A toy car's 84 mm mecanum wheel is built up on this half, which also joins it to the drive shaft.

Datum: z = 0 is the wheel's middle plane, and z points toward the car (mm).

- The shaft ends in a steel hexagon, 7 mm across flats, whose end face is at z = 12. It is tapped M3 and gives up to 65 mN·m.
- Nine roller pins, 2 × 46 mm, have their middles at radius 34, 40° apart, at 45° to the axle. Seen from the car, their near ends lean clockwise.
- The pins must stand unaided while the rollers are slid on. Rollers end 19 mm from the pin's middle.
- The outer half has three screw bosses at radius 19.5, 120° apart and each in line with the middle of a roller pin. They are about 5 mm across and stand 1.2 mm past z = 0. They take 2.6 mm tapping screws.
- A landing presses 120 N on the wheel, anywhere from z = −12 to 12.
- The wheel must come off with one screw.

The pins have to stand by themselves, so this half grips them. Each is pressed along its axis into a 1.92 mm socket, 0.08 mm tight, between two cheeks and under a small bridge, until it meets the floor. The bridge is moulded through a window in the tooth, so no slanted slides are needed.

At the centre, a socket 7.1 mm across flats takes 12 mm of the hexagon, and its bevelled mouth leaves 11 mm of wall to bear. A landing tips the wheel with up to 120 × 29.5 = 3,540 N·mm about the middle of that wall. If it comes square on one of the hexagon's faces, which are 4 mm wide, it presses the wall with 6 × 3,540 / (4 × 11²) + 120 / (4 × 11) = 47 MPa. ABS yields at about 45 MPa, so hard landings can dent the socket as drawn and leave the wheel loose on its hexagon. Before this half is made, the socket's floor and the hexagon's end must both move from z = 12 to z = 8. Then 15 mm of wall bears 6 × 3,300 / (4 × 15²) + 120 / (4 × 15) = 24 MPa, which ABS stands. Six ribs carry the load out to the barrel.

The socket's floor is 2.2 mm thick with a 3.4 mm hole, so a single M3 screw from outside clamps the wheel to the shaft's end.

Three wells take the screws for the outer half, and recesses at their ends centre its bosses. The folded face is about 1.4 mm thick, with ribs behind the teeth, and the barrel thins from 1.5 mm at the face to 1 mm at its open edge.

The model, in build123d:

```python
"""Inner hub B."""

from functools import cache
from math import radians, sqrt, tan
from build123d import *

THIN = 1.4
DRAFT = 1
SLIGHT = tan(radians(0.65))  # a slight draft, as a slope
CLEAR = 2.9
BOSS_D = 5.4
WELL_D = 5.6
M3_CLEAR = 3.4
SIDES = (1, -1)
UP = (0, 0, 1)
CUT = Mode.SUBTRACT
KEEP = Mode.INTERSECT
WHEEL_R = 42
ROLLERS, ROLLER_R, ROLLER_SLANT = 9, 8, 45
ROLLER_ORBIT = WHEEL_R - ROLLER_R
ROLLER_PIN = 46
PIN_GRIP = 1.92
PIN_BRIDGE = (21.8, 23.6)
HUB_FACE, TOOTH_SEAT, TOOTH_FACE, TOOTH_R, TOOTH_TIP = 20, 19.3, 24, 3.8, 37
VALLEY_ROOT, VALLEY_END, TOOTH_HEEL = (22.4, 13.9), (23.2, 19.8), (35, 8.2)
TOOTH_RECESS = ((26.8, 4.2), (32.2, 11.2), (24.8, 11.6))
TOOTH_RIB, RIB_T = ((19.6, 10.6, 8), (31.6, 17, 13.4)), 1.2  # the lower edge of a rib from the barrel to each pin's seat
BARREL_R, HUB_SCREW_R, HUB_SCREWS, HUB_FLOOR, SPIGOT = 23, 19.5, 3, 3, 1.2
HEX_AF, HEX_PLAY = 7, 0.1  # the 7 mm wheel hexagon of small model cars
SOCKET_D, SOCKET_Z, HEX_FLOOR, SOCKET_RIBS = 11.6, (12, 24), 2.2, 6


def rectangle(x0, x1, y0, y1):
    return [(x0, y0), (x1, y0), (x1, y1), (x0, y1)]


def shrunk(points, by):
    """The outline moved inward, with mitred corners."""
    ring = [Vector(p) for p in points]
    way = 1 if sum(a.cross(b).Z for a, b in zip(ring, ring[1:] + ring[:1])) > 0 else -1
    normals = [Vector(0, 0, way).cross(b - a).normalized() for a, b in zip(ring, ring[1:] + ring[:1])]
    return [tuple(p + (m + n) * (by / (1 + m.dot(n))))[:2] for p, m, n in zip(ring, normals[-1:] + normals, normals)]


def outline(points, plane=Plane.XY, radius=0):
    with BuildSketch(plane) as sketch:
        add(Face(Wire.make_polygon(points)))
        if radius:
            fillet(sketch.vertices(), radius)
    return sketch.sketch


def faceted(*loops):
    """A ruled loft with flat faces through outlines whose edges are parallel."""
    sides = [(a[k - 1], a[k], b[k], b[k - 1]) for a, b in zip(loops, loops[1:]) for k in range(len(a))]
    return Solid(Shell([Face(Wire.make_polygon(p)) for p in (loops[0], loops[-1], *sides)])).fix()


def hull(points):
    with BuildPart() as solid:
        ConvexPolyhedron(points)
    return solid.part


def pad(points, z0, z1, taper=DRAFT, plane=Plane.XY):
    """The outline at z0, extruded to z1 with draft; it grows if taper is negative."""
    end = shrunk(points, abs(z1 - z0) * tan(radians(taper)))
    return faceted(*([plane.from_local_coords((*p, z)) for p in loop] for loop, z in ((points, z0), (end, z1))))


def post(at, d, z0, z1, taper=DRAFT, plane=Plane.XY):
    """A round boss or hole of diameter d at z0, narrowing toward z1; it widens if taper is negative."""
    base = Plane(plane.from_local_coords((*at[:2], z0)), z_dir=plane.z_dir * (1 if z1 > z0 else -1))
    length = abs(z1 - z0)
    return Solid.make_cone(d / 2, d / 2 - length * tan(radians(taper)), length, base) if taper else Solid.make_cylinder(d / 2, length, base)


def hole(at, d, z0, z1, plane=Plane.XY):
    return post(at, d, z0, z1, 0, plane)


def turned(profile):
    """A body of revolution about z from (radius, z) corners."""
    return Solid.revolve(Face(Wire.make_polygon([(r, 0, z) for r, z in profile])), 360, Axis.Z)


def ring_of(count, *shapes):
    return [shape.rotate(Axis.Z, 360 * k / count) for k in range(count) for shape in shapes]


ALONG = Plane.YZ  # sketched in (y, z), extruded along x


def roller_place(k, hand):
    """The middle of roller k in its wheel, with z along its pin."""
    return Rot(0, 0, 360 * k / ROLLERS) * Pos(ROLLER_ORBIT, 0, 0) * Rot(-hand * ROLLER_SLANT, 0, 0)


ROLLER_PLANE = Plane(roller_place(0, 1))


def next_tooth(point, step=1):
    return Vector(point).rotate(Axis.Z, step * 360 / ROLLERS)


@cache
def hub_form(depth):
    """All that lies this far under the hub's folded face: nine flats with a valley between each two."""
    root = Vector(*VALLEY_ROOT, HUB_FACE)
    drop = VALLEY_END[1] - VALLEY_ROOT[1]
    rays = [next_tooth((*TOOTH_HEEL, HUB_FACE)) - root, Vector(*VALLEY_END, HUB_FACE - drop) - root]
    corners = [root + ray * (1 if depth else 2.6) + Vector(out, 0, 0) for ray in (Vector(), *rays) for out in (0, 36)]
    with BuildPart() as valley:
        ConvexPolyhedron([p + Vector(-0.8 * depth, 0, rise - depth * sqrt(2)) for p in corners for rise in (0, 30)])
    with BuildPart() as form:
        add(turned([(0, -6), (TOOTH_TIP + 10, -6), (TOOTH_TIP + 10, HUB_FACE - 10 - depth * sqrt(2)), (TOOTH_TIP - depth * 0.4, HUB_FACE - depth), (0, HUB_FACE - depth)]))
        add(ring_of(ROLLERS, valley.part), mode=CUT)
    return form.part


def tooth_boss():
    """The round seat for a roller pin's end, blended up into the folded face."""
    with BuildPart() as blend:
        with BuildSketch(Plane.XY.offset(HUB_FACE + 1)):
            with Locations((ROLLER_ORBIT, 15)):
                SlotCenterToCenter(2.4, 2 * TOOTH_R + 0.6, rotation=90)
        extrude(amount=-12, taper=DRAFT)
        add(pad(rectangle(-9, 9, -20, 0.6), TOOTH_SEAT + 0.05, 32, 0, ROLLER_PLANE), mode=KEEP)
        add(hole((0, 0), 2 * TOOTH_R, TOOTH_SEAT, TOOTH_FACE - 0.5, ROLLER_PLANE))
    return blend.part


def pin_window(grow=0):
    # The bridge over a pin's end is moulded through a small window in the inner hub's tooth
    half = PIN_GRIP / 2
    (_, y0, z0), (_, y1, z1) = (ROLLER_PLANE.from_local_coords((0, half + grow, z - grow)) for z in PIN_BRIDGE)
    return pad([(y0, z0), (y1 + grow, z1 + grow), (y1 + grow + 0.2, z1 + 6), (y0 - 0.2, z0 + 7)], ROLLER_ORBIT - half - grow, ROLLER_ORBIT + half + grow, 0, ALONG)


def pin_socket():
    # In the inner hub the pin is pressed in along its axis, between two cheeks and under the bridge, until it meets the floor
    half, end, bridge = PIN_GRIP / 2, ROLLER_PIN / 2, PIN_BRIDGE[0]
    corners = [(-half, TOOTH_SEAT - 2), (-half, end), (0.2, end), (half, bridge), (half + 5, bridge - 4.8)]
    slot = faceted(*([ROLLER_PLANE.from_local_coords((s * half, y, z)) for y, z in corners] for s in SIDES))
    lead_in = hull([ROLLER_PLANE.from_local_coords((s * (half + flare), y, TOOTH_SEAT + 0.3 - flare)) for flare in (-0.1, 0.5) for y in (-half - flare, 5) for s in SIDES])
    return [slot, lead_in, pin_window()]


def rib(a, b, top):
    """A drafted rib from the height top to its free edge between two points."""
    across = (Vector(b) - Vector(a)).cross(Vector(UP)).normalized()
    return hull([Vector(x, y, z) + across * (s * (RIB_T / 2 + (z - edge) * SLIGHT)) for x, y, edge in (a, b) for z in (edge, top) for s in SIDES])


@cache
def hub_shell():
    """Folded face, ribbed teeth and barrel, alike on both hubs."""
    tooth = [next_tooth(VALLEY_END, -1), Vector(TOOTH_HEEL), Vector(ROLLER_ORBIT + 2.8, 12.6), Vector(ROLLER_ORBIT + 2.5, 17), Vector(ROLLER_ORBIT - 1, 19.3)]
    star = [tuple(next_tooth(p, k))[:2] for k in range(ROLLERS) for p in tooth]
    with BuildPart() as hub:
        extrude(outline(star, Plane.XY.offset(5)), HUB_FACE)
        add(hub_form(THIN), mode=CUT)
        add(ring_of(ROLLERS, tooth_boss(), rib(*TOOTH_RIB, HUB_FACE - 1)))
        add(hub_form(0), mode=KEEP)
        add(post((0, 0), 2 * BARREL_R - 2, 0, HUB_FACE - THIN, 0), mode=CUT)
        add(turned([(BARREL_R - 0.2, 0), (BARREL_R + 0.05, HUB_FACE - 1), (BARREL_R - 1.45, HUB_FACE - 1), (BARREL_R - 1.2, 0)]))
        add(ring_of(ROLLERS, pad(TOOTH_RECESS, HUB_FACE + 0.1, HUB_FACE - 0.4, 20)), mode=CUT)
    return hub.part


HUB_SCREW_AT = [tuple(Vector(HUB_SCREW_R, 0).rotate(Axis.Z, 360 * k / HUB_SCREWS))[:2] for k in range(HUB_SCREWS)]


def hexagon(across_flats):
    return [tuple(Vector(across_flats / sqrt(3), 0).rotate(Axis.Z, 60 * k))[:2] for k in range(6)]


@cache
def make_inner_hub_a():
    floor, mouth = SOCKET_Z
    with BuildPart() as hub:
        add(hub_shell())
        add(ring_of(ROLLERS, *pin_socket()), mode=CUT)
        add([post((0, 0), SOCKET_D, HUB_FACE - 1, floor - HEX_FLOOR), post((0, 0), SOCKET_D, HUB_FACE - 1, mouth)])
        add(ring_of(SOCKET_RIBS, rib((HEX_AF / 2, 0, floor - HEX_FLOOR + 0.4), (BARREL_R - 0.9, 0, floor + 1), HUB_FACE - 1)))
        add([post(at, WELL_D + 2.4, 0, HUB_FACE - 1, -DRAFT) for at in HUB_SCREW_AT])
        add([pad(hexagon(HEX_AF + HEX_PLAY), floor, mouth + 1, -0.5), post((0, 0), 9.4, mouth + 0.1, mouth - 1.2, 40), hole((0, 0), M3_CLEAR, 0, floor + 1)], mode=CUT)
        for at in HUB_SCREW_AT:
            add([post(at, WELL_D, HUB_FLOOR, HUB_FACE + 1, -DRAFT), hole(at, CLEAR, -1, HUB_FLOOR + 1), post(at, BOSS_D - 0.25, SPIGOT, -1, -5)], mode=CUT)
    return hub.part


part = make_inner_hub_a()
about = Plane.XZ

with BuildPart() as other:
    mirror(part, about)

result = other.part
```
